At the lowest point of a drone's 10 litre spray tank, this part closes the outlet and carries the elbow to the pump; it is taken off by hand, often with wet gloves, to clean a strainer behind it. Measured from the end face of the tank's outlet, a 48 × 2 mm male thread reaches 10 mm up and a plain neck 3 mm further, a flat gasket 48 mm across and 2 mm thick is to be squeezed to 1.6 mm against that face, and the elbow has a G1/4 stud 8.5 mm long, an 18 mm hexagon and a sealing ring 18 mm across and 1.5 mm thick. The liquid is crop chemicals at almost no pressure, and 150 are needed a year.

Acetal turns cleanly, stays stable in water and suits most spray liquids. At 150 a year it is turned from bar. Both threads and the gasket's seat are cut in one chucking, so they run true and the gasket is pressed evenly.

The nut reaches 12 mm up, past the whole male thread, and its own thread has a 3 mm relief at its floor where the tool runs out. Under the gasket a room 24 mm across collects the liquid above the elbow.

For wet gloves the nut is 62 mm across, with eight flutes cut by a 10 mm cutter, 2.5 mm deep. That leaves more than 4 mm of wall outside the thread.

Below, a 38 mm neck holds the G1/4 thread, 7 mm long. The elbow's ring seals on the floor of a 22 mm slot milled across the neck, and the hexagon sits between the two lugs that remain.

The part in build123d (millimetres):

```python
"""Outlet nut, upright as on the tank: the end face of the tank's outlet lies at z = 183."""

from build123d import *

RELIEF_DEEPER = 0.2
OUTLET_D = 48
OUTLET_Z = 183
NUT_D, NUT_Z, NUT_STEP_D, NUT_FOOT, NUT_FLUTES, NUT_FLUTE_R, NUT_ROOM = 62, (179, 195), 38, 166, (8, 10), 33.5, (24, 177)
NUT_SLOT = 22
NUT_SEAT = 170
SEAL_SET = 1.6
G_QUARTER = 13.16
UP = (Align.CENTER, Align.CENTER, Align.MIN)
CUT = Mode.SUBTRACT


def block(x, y, z, mode=Mode.ADD):
    """A box between three pairs of coordinates."""
    with Locations((sum(x) / 2, sum(y) / 2, sum(z) / 2)):
        Box(abs(x[1] - x[0]), abs(y[1] - y[0]), abs(z[1] - z[0]), mode=mode)


def both(width):
    return -width / 2, width / 2


def outline(points, plane=Plane.XY):
    """A face through corner points on a plane."""
    return Face(Wire.make_polygon([plane.from_local_coords(p) for p in points]))


def turned(points, axis=Axis.Z, mode=Mode.ADD):
    """Revolves corner points (radius, place along the axis) about Z or X."""
    revolve(outline(points, Plane.XZ) if axis == Axis.Z else outline([(x, r) for r, x in points], Plane.XZ), axis, mode=mode)


def outlet_nut_profile():
    r, step, seat, bore = NUT_D / 2, NUT_STEP_D / 2, OUTLET_Z - SEAL_SET, OUTLET_D / 2
    return [(G_QUARTER / 2, NUT_FOOT), (step - 1, NUT_FOOT), (step, NUT_FOOT + 1), (step, NUT_Z[0] - 1), (r - 4, NUT_Z[0] - 1), (r, NUT_Z[0] + 3), (r, NUT_Z[1] - 0.5), (r - 0.5, NUT_Z[1]),
            (bore, NUT_Z[1]), (bore, seat + 3), (bore + RELIEF_DEEPER, seat + 3), (bore + RELIEF_DEEPER, seat), (NUT_ROOM[0] / 2, seat), (NUT_ROOM[0] / 2, NUT_ROOM[1]), (G_QUARTER / 2, NUT_ROOM[1])]


with BuildPart() as nut:
    turned(outlet_nut_profile())
    with Locations((0, 0, NUT_Z[0] - 1)):
        with PolarLocations(NUT_FLUTE_R, NUT_FLUTES[0]):
            Cylinder(NUT_FLUTES[1] / 2, 20, align=UP, mode=CUT)
    block(both(NUT_SLOT), both(NUT_D), (NUT_FOOT, NUT_SEAT), CUT)

result = nut.part
```
